- Need: 60,000 a year, for the last compound gear in a micro servo, which drives the output wheel.
- It turns on a fixed, ground 1.2 mm pin. Play here shows up directly at the output.
- z 0 is the face it rests on, the end of another gear's 2.1 mm hub. A fixed nylon face lies above at z 3.95; some end play must remain.
- It carries a brass wheel with a 2.50 mm bore, 1.3 mm thick from z 0, its bore chamfered 0.1 mm at both ends. That wheel brings in 59 mN m at stall, reversing.
- It drives a steel wheel of 31 teeth, module 0.3, 20 degrees, shift -0.55, 6.0 mm away, between z 1.65 and 3.65. Ratio 31:9; the 0.02 mm of backlash comes off this part.
- Greased for life.

Nine teeth at module 0.3 would be undercut, so they are shifted by +0.55. At full height they would then end in a point; turning the tips down to 3.51 mm leaves a land of about 0.12 mm.

The tooth force is 59 / 1.35 = 44 N on a 2.0 mm face, and each of these few teeth meets more often than the output wheel's. Case-hardened 16MnCr5 suits that.

A hob needs a free run, so the teeth are cut along the body before the wheel goes on. Over the first 1.3 mm they are turned down to 2.58 mm, leaving stumps that key into the softer brass. Their flanks press with about 46 / (9 x 0.04 x 1.1) = 116 MPa, which a torque test should confirm.

The 1.22 mm bore fits the pin closely. A total length of 3.75 mm leaves 0.2 mm of end play, and a plain 2.1 mm hub at the top takes the thrust instead of the tooth ends.

CAD program (CadQuery, mm):

```python
"""Third pinion."""

from math import acos, cos, pi, radians, sin, tan
import cadquery as cq

Z_WELL = 16.4


class Teeth:
    def __init__(self, count, shift, topped=0.0, thinned=0.0):
        self.count = count
        self.shift = shift
        self.topped = topped  # what the blank is turned under the full tip diameter
        self.thinned = thinned  # the whole backlash of a mesh comes off its pinion

    @property
    def tip_d(self):
        return MODULE * (self.count + 2 + 2 * self.shift) - self.topped

    @property
    def root_d(self):
        return MODULE * (self.count - 2.5 + 2 * self.shift)


MODULE = 0.3
PRESSURE_ANGLE, SHIFT, TOPPING, BACKLASH = 20, 0.55, 0.12, 0.02
PINION_TEETH = Teeth(9, SHIFT, TOPPING, BACKLASH)
FIRST_FACE, SECOND_FACE, THIRD_FACE, OUTPUT_FACE = 0.6, 0.7, 1.3, 2.0
PIN_FLOAT, GEAR_2_FLOAT, OUTPUT_FLOAT, FACE_GAP = 0.2, 0.1, 0.15, 0.15
Z_GEAR_1 = Z_WELL + FACE_GAP
Z_GEAR_2 = Z_GEAR_1 + FIRST_FACE + PIN_FLOAT + FACE_GAP
Z_GEAR_3 = Z_GEAR_2 + SECOND_FACE + GEAR_2_FLOAT + OUTPUT_FLOAT + FACE_GAP
Z_OUTPUT = Z_GEAR_3 + THIRD_FACE + PIN_FLOAT + FACE_GAP
Z_GEAR_ROOM = Z_OUTPUT + OUTPUT_FACE + OUTPUT_FLOAT + FACE_GAP
PINION_3_L = Z_GEAR_ROOM - PIN_FLOAT - Z_GEAR_3
WHEEL_BORE, STUB_BITE, BORE_BREAK, HUB_D, HUB_L = 2.5, 0.08, 0.1, 2.1, 0.1
PIN_D = 1.2
PIN_BORE = PIN_D + 0.02  # a close fit on the ground pin keeps the output's backlash near one degree


def polar(radius, angle):
    return radius * cos(angle), radius * sin(angle)


def tooth_outline(teeth):
    """Involute teeth, one of them along +X."""
    count, angle = teeth.count, radians(PRESSURE_ANGLE)
    tip, root, base = teeth.tip_d / 2, teeth.root_d / 2, MODULE * count / 2 * cos(angle)
    thickness = MODULE * (pi / 2 + 2 * teeth.shift * tan(angle)) - teeth.thinned
    involute = lambda a: tan(a) - a
    half = lambda r: thickness / (MODULE * count) + involute(angle) - involute(acos(min(base / r, 1)))
    pitch = 2 * pi / count
    radii = [base + (tip - base) * (k / 4) ** 1.5 for k in range(5)]
    outline = cq.Workplane("XY").moveTo(*polar(root, -half(base)))
    for k in range(count):
        mid = k * pitch
        rising = [polar(r, mid - half(r)) for r in radii]
        falling = [polar(r, mid + half(r)) for r in reversed(radii)]
        outline = (
            outline.lineTo(*rising[0])
            .spline(rising[1:], includeCurrent=True)
            .threePointArc(polar(tip, mid), falling[0])
            .spline(falling[1:], includeCurrent=True)
            .lineTo(*polar(root, mid + half(base)))
            .threePointArc(polar(root, mid + pitch / 2), polar(root, mid + pitch - half(base)))
        )
    return outline.close()


stub = THIRD_FACE
length = PINION_3_L
bore = PIN_BORE

turned_off = (
    cq.Workplane("XY")
    .circle(PINION_TEETH.tip_d)
    .circle((WHEEL_BORE + STUB_BITE) / 2)
    .extrude(stub)
)
hub = cq.Workplane("XY").circle(HUB_D / 2).extrude(length)

result = (
    tooth_outline(PINION_TEETH)
    .extrude(length - HUB_L)
    .cut(turned_off)
    .union(hub)
    .faces("<Z")
    .workplane(origin=(0, 0, 0))
    .cskHole(bore, bore + 2 * BORE_BREAK, 90)
)
```
